A person in a hurry hits this button anywhere on its face, and the mower stops. It must sink wherever it is pressed, and survive 200 N.

Datum: centre line x=0, rear axle y=0, deck z=0.
- Pivot cradles: ribs at x=±65.8 and ±71, with slots 4.3 wide for an axis at y=−40, z=9; washers close them.
- Pillars Ø6.5 at (±62.5,76), with Ø11 washers at z=18 that limit the rise.
- Two springs, 11 outside, 9.4 inside, at (±18,80) on the deck.
- Two magnets, Ø10 x 4, on edge at (±35,61,23.6); they must sink 5 mm for the sensors.

The console ends at y=55. The shell's opening ends at y=109 and is 104 wide there; the roof round it is near z=31. The deck is flat as far as y=90.8, where its rear edge begins to round off with a radius of 5.3. Beside the console the shell leaves 22 mm above the deck. Sun, rain, hose. 60,000 a year.

A cap on a plain plunger tilts and jams when pressed at a corner. This one rocks instead. Two arms reach forward beside the console to trunnions 120 mm ahead of the cap's middle, so 3° of turn sinks its front edge by 5.1 mm and its rear by 7.6 mm. The magnets sink 5.3 mm.

It is one ASA moulding in red, with 2.4 mm walls, which thin to 1.8 mm at the foot of the cap's slopes and to 1.5 mm in front of the magnets. The cap is 105 x 48 mm and tops out at z=39, above the roof. Each trunnion is 4 mm across, formed by both mould halves and slightly less than round so that it draws.

A loose ear on each arm surrounds its pillar and rises against the washer. Two tubes under the middle land on the deck; their ends are cut to the pressed angle so that both meet it flat. The rear one hangs almost 3 mm over the deck's rounded edge, so only 25 of its 37 mm² bear. 200 N on it alone is 8 MPa there, far below the 40 MPa or so at which ASA yields. The magnets are glued into slots from below.

CAD program (CadQuery, mm):

```python
"""Stop button. Heights count from the ground here: the deck, z=0 in the brief, lies at z=190."""

import math
import cadquery as cq

DRAFT, RIB_DRAFT = 1, 0.6
COVE = 1.2
SWEEP = 999  # a corner rounded as far as its two sides allow
SMALL_SCREW = 2.9  # thread-forming screws for plastics
BOSS = {SMALL_SCREW: 6.5}
GLUE = 0.1
DECK_Z = 190
STOP_LEVELS = [
    (199, [(53, 57, 4), (48, 103, 11), (0, 106, SWEEP)]),
    (220, [(52, 57.5, 4), (47, 102, 11), (0, 105, SWEEP)]),
    (229, [(46, 65, 3), (42, 95, 7), (0, 97, SWEEP)]),
]
STOP_HINGE, STOP_TURN, STOP_ARM_T, TRUNNION_D = (0, -40, STOP_LEVELS[0][0]), 3, 3.4, 4  # the button rocks on two arms that reach forward beside the console
STOP_PILLAR = (62.5, 76)
STOP_EAR_Z = 208
STOP_FEET_Y = (71, 89)
CRADLE_X = (65.8, 71)
STOP_SPRING_AT = (18, 80)
STOP_MAGNET, STOP_MAGNET_AT = (10, 4), (35, 61, 213.6)  # on edge, south pole toward the nose: its field at the Hall switch turns round as it sinks past


def tan(degrees):
    return math.tan(math.radians(degrees))


def both(half):
    """An outline or a set of places with its mirror image about x = 0."""
    return [*half, *((-p[0], *p[1:]) for p in reversed(half) if p[0])]


def outline(points, z=0, grow=0):
    """A closed wire of lines and tangent arcs at height z, grown outward by so much.

    The points (x, y, corner radius) run counterclockwise.
    """
    flat = [cq.Vector(x, y, z) for x, y, _ in points]
    bends = []
    for before, here, after, point in zip(flat[-1:] + flat[:-1], flat, flat[1:] + flat[:1], points):
        a, b = (here - before).normalized(), (after - here).normalized()
        half = math.tan(a.getAngle(b) / 2)
        corner = here + cq.Vector(a.y + b.y, -a.x - b.x, 0) * (grow / (1 + a.dot(b)))
        radius = min(point[2], 0.46 * min((here - before).Length, (after - here).Length) / half)
        reach = half * max(radius + grow, 0.3)
        bends.append((corner - a * reach, a, corner + b * reach))
    edges = []
    for (start, way, end), following in zip(bends, bends[1:] + bends[:1]):
        edges.append(cq.Edge.makeTangentArc(start, way, end))
        edges.append(cq.Edge.makeLine(end, following[0]))
    return cq.Wire.assembleEdges(edges)


def block(x0, x1, y0, y1, z0, z1, draft=DRAFT):
    """A rectangular block from z0 to z1, narrowing by the draft."""
    width, depth, shrink = x1 - x0, y1 - y0, 2 * abs(z1 - z0) * tan(draft)
    return (
        cq.Workplane("XY", origin=((x0 + x1) / 2, (y0 + y1) / 2, z0))
        .rect(width, depth)
        .workplane(offset=z1 - z0)
        .rect(width - shrink, depth - shrink)
        .loft(ruled=True)
    )


def peg(d, z0, z1, draft=DRAFT):
    """A round boss, or the room of a hole: d across at z0, narrowing toward z1."""
    high = abs(z1 - z0)
    cone = cq.Solid.makeCone(
        d / 2, d / 2 - high * tan(draft), high, cq.Vector(0, 0, z0), cq.Vector(0, 0, z1 - z0)
    )
    return cq.Workplane(obj=cone)


def at(places, body):
    """The body repeated at each of the places."""
    return cq.Workplane("XY").pushPoints(places).eachpoint(lambda place: body.val().moved(place))


def levels(rows, wall=0):
    """A solid through outlines at their heights; with a wall, the room in it."""
    wires = [outline(both(points), z - wall * (z == rows[-1][0]), -wall) for z, points in rows]
    return cq.Workplane(obj=cq.Solid.makeLoft(wires, True))


def trunnion():
    """A pin on the parting plane; each half is a little less than half round, so that it draws."""
    root, tip, r = STOP_PILLAR[0], CRADLE_X[1] + 2, TRUNNION_D / 2
    lower, upper = (
        cq.Workplane("YZ", origin=(root, 0, -0.05 * way))
        .circle(r)
        .extrude(tip - root)
        .intersect(block(root, tip, -TRUNNION_D, TRUNNION_D, 0, way * r, 5))
        for way in (-1, 1)
    )
    return lower.union(upper).translate(STOP_HINGE)


(low, _), (top, _), (arm_x, ear_y) = STOP_LEVELS[0], STOP_LEVELS[-1], STOP_PILLAR
r, half = (size / 2 for size in STOP_MAGNET)
magnet_x, magnet_y, magnet_z = STOP_MAGNET_AT
pillars = both([STOP_PILLAR])
magnets = both([(magnet_x, magnet_y)])

# as the pressed button meets it
deck = (
    cq.Workplane("XY", origin=(0, 80, DECK_Z - 10))
    .box(40, 40, 10, centered=(True, True, False))
    .rotate(STOP_HINGE, (1, *STOP_HINGE[1:]), STOP_TURN)
)

spring_seat = peg(8.6, top - 1, top - 12, 2).cut(peg(5, top - 2.4, top - 12, -2))
magnet_holder = block(-r - 1.8, r + 1.8, -half - 3, half + 1.7, magnet_z - r, top, -RIB_DRAFT)
room = (
    levels(STOP_LEVELS, 2.4)
    .faces(">Z")
    .edges()
    .fillet(COVE)
    .cut(block(-0.75, 0.75, 55, 108, top - 16, top, -RIB_DRAFT))
    .cut(at(both([STOP_SPRING_AT]), spring_seat))
    .cut(at(magnets, magnet_holder))
)

arm = block(
    arm_x - STOP_ARM_T / 2, arm_x + STOP_ARM_T / 2, STOP_HINGE[1] - 3, ear_y, STOP_EAR_Z - 0.5, low, -RIB_DRAFT
)
for y in (ear_y - 13, ear_y):
    arm = arm.union(block(49, arm_x, y - 1.5, y + 1.5, STOP_EAR_Z - 1, low, -RIB_DRAFT))
arm = arm.union(trunnion())

button = (
    levels(STOP_LEVELS)
    .faces(">Z")
    .edges()
    .fillet(2.5)
    .union(arm)
    .union(arm.mirror("YZ"))
    .cut(room)
)

# each ear lies loosely round a pillar, and rises against its washer
button = button.union(at(pillars, peg(BOSS[SMALL_SCREW] + 6.6, low, STOP_EAR_Z)))
button = button.cut(at(pillars, peg(BOSS[SMALL_SCREW] + 1.8, STOP_EAR_Z, low, -DRAFT)))

# under a blow these tubes land on the deck
feet = [(0, y) for y in STOP_FEET_Y]
button = button.union(at(feet, peg(9.8, DECK_Z + 5, top - 1, -RIB_DRAFT)))
button = button.cut(at(feet, peg(7, DECK_Z + 5, top - 2.4, RIB_DRAFT)))
button = button.cut(deck)

# each magnet is glued into a slot from below
magnet_room = (
    cq.Workplane("XZ", origin=(0, magnet_y + half + GLUE / 2, magnet_z))
    .pushPoints([(magnet_x, 0), (-magnet_x, 0)])
    .circle(r + GLUE / 2)
    .extrude(2 * half + GLUE)
)
slot = block(
    -r - GLUE / 2, r + GLUE / 2, -half - GLUE / 2, half + GLUE / 2, magnet_z, DECK_Z + 5, -RIB_DRAFT
)
button = button.cut(magnet_room).cut(at(magnets, slot))

result = button
```
